The plastic lining of our robot's luggage tunnel is held by magnets, so that it can be pulled off for service. Behind the lower left magnet point we need a distance piece, bonded to the lining, that carries the steel disc which the magnet grips.

Datum: the middle of the disc's back, with the axis square to it, toward the lining. The disc is 20 mm across and self-adhesive. On the axis the back of the lining is 26.7 mm away. It isn't parallel to the disc: the gap closes upward by 7 degrees and opens toward the robot's front by nearly 3 degrees. Leave 0.15 mm for glue.

The magnet pulls with 60 N. Indoors, dry. 20 a year.

The difficulty is the far end, which slants two ways. Machining that would need a fixture for 20 pieces; printed in PA12 powder, the shape comes straight from the lining's own surface.

The body is a 20 mm round, the same size as the disc, so the disc's edge shows where it belongs. It is about 26.5 mm long on its axis. The far end is cut to the lining's back with 0.15 mm left for glue. The slant alone doesn't set its position: the lining is flat here, so the far end lies flush however the piece is turned, and half a turn out would tip the disc by 15 degrees. Bond it on a jig that holds the disc's end centred on the magnet's axis and square to it, and turn it until the far end lies flush. Held so, it fits in one position only, and the disc faces the magnet squarely.

A 10 mm bore runs through it and leaves a 5 mm wall. That ring gives about 236 mm² for the glue, so a pull of 60 N loads it with only 0.25 MPa. The piece stays unpainted; it is out of sight.

CAD program (CadQuery, mm):

```python
"""Left low pad. Bonded behind the tunnel's left lining; it carries the steel disc that the magnet grips.
The origin is the middle of the disc's back; z points toward the lining, x to the robot's rear, y down."""

import math
import cadquery as cq

WALL = 3  # formed ABS
BOND = 0.15  # glue line between covers
DECK_Z = 392  # floor of the luggage bay
TUNNEL_ROWS = [(-480, DECK_Z - 8, 909, 311, 78), (-187, DECK_Z, 898, 301, 78), (-16, DECK_Z, 957, 293, 132), (230, DECK_Z, 970, 304, 132)]
TUNNEL_LEAN, TUNNEL_R, BELLY_Z, BELLY_R = 3, 45, 540, 400
MAGNET_H = 5
PAD_D = 20
STRIKER_T = 2
TUBE = 25
MAT_T = 5
DECK_T = 3
PLATE_Z = DECK_Z - WALL - MAT_T - DECK_T  # underside of the deck plate
HOOP_X = (-130, 10)
HOOP_Y = 338
HOOP_LEAN = 4
ARCH_X = sum(HOOP_X) / 2
FOOT_T = 6
FOOT_Z = PLATE_Z + DECK_T
RUNG_Z = (490, 740, 888)
RUNG_T = 4
LUG_L, LUG_Z = 64, 995  # on the front hoop, for the top of each upper shell


def tunnel_section(x, floor, roof, half, radius, wall):
    lean = math.tan(math.radians(TUNNEL_LEAN))
    side = [(half + wall - lean * abs(z - BELLY_Z), z) for z in (floor - wall, BELLY_Z, roof + wall)]
    points = [cq.Vector(y, z) for y, z in side] + [cq.Vector(-y, z) for y, z in side[::-1]]
    section = cq.Face.makeFromWires(cq.Wire.makePolygon(points, close=True))
    for z, r in ((BELLY_Z, BELLY_R), (roof + wall, radius), (floor - wall, TUNNEL_R)):
        corners = [v for v in section.Vertices() if abs(v.Center().y - z) < 0.001]
        section = section.fillet2D(r + wall, corners)
    return section.outerWire().moved(cq.Plane.named("YZ", (x, 0, 0)).location)


def tunnel(wall=0):
    return cq.Solid.makeLoft([tunnel_section(*row, wall) for row in TUNNEL_ROWS], True)


def rung_seat(side, z):
    """Middle of the inner face of a rung or a lug; z points outward."""
    lean, x = math.radians(HOOP_LEAN), HOOP_X[1] - (TUBE + LUG_L) / 2 if z == LUG_Z else ARCH_X
    plane = cq.Plane(
        origin=(x, side * (HOOP_Y - (z - FOOT_Z - FOOT_T) * math.tan(lean)), z),
        xDir=(-side, 0, 0),
        normal=(0, side * math.cos(lean), math.sin(lean)),
    )
    return plane.location * cq.Location((0, 0, -RUNG_T / 2))


def pad_seat(side, z):
    return rung_seat(side, z) * cq.Location((0, 0, -MAGNET_H - STRIKER_T), (1, 0, 0), 180)


side = 1
z = RUNG_Z[0]

liner = tunnel(WALL + BOND).moved(pad_seat(side, z).inverse)
pad = (
    cq.Workplane("XY")
    .circle(PAD_D / 2)
    .circle(PAD_D / 4)
    .extrude(60)
    .cut(cq.Workplane(obj=liner), clean=False)
)

result = pad
```
